To empty its filter, the owner turns a pool robot upside down on the paving. Four pads on its handles are its feet then.
- Each pad sits on a flat oval boss, 16 x 13 mm, with a 6 mm hole through a 2.5 mm wall.
- The room behind the wall is closed once the handle is welded, so the pad goes in from outside by hand.
- It stands at least 1.5 mm proud of the boss, and stays within its outline.
- The robot, full of water, weighs 160 N: 40 N a pad.
- It must not scratch tiles, slip, or fall out, in sun and chlorinated water.
- 80,000 a year.

Soft feet that live in sun and chlorine point to EPDM, compression moulded. The pad and its fixing are one piece, since nothing can be fastened from behind.

The head is an oval of 15.6 x 12.6 mm, just inside the boss, and 2.2 mm high with a sloped edge. Its flat top of 12.8 x 9.8 mm has an area of about 99 mm², so 40 N gives 0.4 MPa, which the rubber bears with little squash.

Below it, a 6.2 mm stem fills the 6 mm hole. Behind the 2.5 mm wall it swells to a 7 mm bead, then tapers to 4.8 mm as a lead-in for the thumb's push. The same softness lets the bead strip out of a plain mould without slides.

The part in CadQuery (millimetres):

```python
"""Handle button."""

import cadquery as cq

THIN = 2.5
BUTTON_A = 8
BUTTON_B = 6.5
BUTTON_STEM = 6

button = (
    cq.Workplane("XY")
    .ellipse(BUTTON_A - 0.2, BUTTON_B - 0.2)
    .workplane(offset=1.4)
    .ellipse(BUTTON_A - 0.4, BUTTON_B - 0.4)
    .workplane(offset=0.8)
    .ellipse(BUTTON_A - 1.6, BUTTON_B - 1.6)
    .loft(ruled=True)
)

r = BUTTON_STEM / 2
stem = (
    cq.Workplane("XZ")
    .polyline([
        (0, 0),
        (r + 0.1, 0),
        (r + 0.1, -THIN),
        (r + 0.5, -THIN - 0.4),
        (r - 0.6, -THIN - 3),
        (0, -THIN - 3),
    ])
    .close()
    .revolve(360, (0, 0, 0), (0, 1, 0))
)

result = button.union(stem)
```
